The rotor core of a ten-pole servo motor is a 25 mm pack of 50 sheets that lock together in the press. Design the sheet that ends the pack; the others share its outline.
- Shaft: the pack is pressed on a 16.04 mm seat.
- Magnets: ten, flat underneath, 7.5 mm wide and 2.9 mm thick in the middle, glued on. Their crowns lie on 31.8 mm. They must be held in place sideways, in equal steps.
- Sheet below: five pegs, 1.2 mm across and 0.25 high, on a 21 mm circle, midway between magnets, the first at 18° from a magnet's middle.
- The next pack in the die must come away freely.
- Half a pole's flux, 0.085 mWb, passes through the core from each magnet to the next.
- 1.9 N m peak, 5000 r/min, 100,000 a year.

With crowns on 31.8 mm and magnets 2.9 mm thick, the flats must lie 13 mm from the axis. Each is 7.6 mm wide, which leaves 0.1 mm for the magnet and its glue.

Between the flats stand ten nibs, about 0.8 mm wide at the root, up to a 28.2 mm circle. They set the spacing and stop the magnets from sliding sideways under torque, yet stay well below the crowns.

The bore is 16 mm, a 0.04 mm press on the shaft. That leaves 5 mm of steel behind each magnet, and about 4.3 mm beside the lock holes between them: 0.085 mWb over 4.3 × 25 mm is 0.8 T, far from saturation.

The sheet is 0.5 mm M400-50A, stamped. Its five lock holes are pierced through, so the pegs below grip in it but it offers none to the next pack.

The part in CadQuery (millimetres):

```python
"""Rotor end sheet."""

import math
import cadquery as cq


def polar(radius, degrees):
    return radius * math.cos(math.radians(degrees)), radius * math.sin(math.radians(degrees))


SHEET_T = 0.5
LOCK_D = 1.2
POLES = 10
MAGNET_Y = 13
MAGNET_W = 7.5
NIB_D = 28.2
NEST_W = 7.6
ROTOR_BORE = 16
ROTOR_LOCK_CIRCLE, ROTOR_LOCKS = 21, 5


def spots(circle, count, angle):
    return [polar(circle / 2, angle + 360 / count * k) for k in range(count)]


ROTOR_LOCK_SPOTS = spots(ROTOR_LOCK_CIRCLE, ROTOR_LOCKS, 90 + 180 / POLES)

sheet = (
    cq.Workplane("XY")
    .circle(NIB_D / 2)
    .circle(ROTOR_BORE / 2)
    .extrude(SHEET_T)
    .polarArray(MAGNET_Y, 90, 360, POLES)
    .rect(MAGNET_W, NEST_W, centered=(False, True))
    .cutBlind(SHEET_T)
    .pushPoints(ROTOR_LOCK_SPOTS)
    .circle(LOCK_D / 2)
    .cutBlind(SHEET_T)
)

result = sheet
```
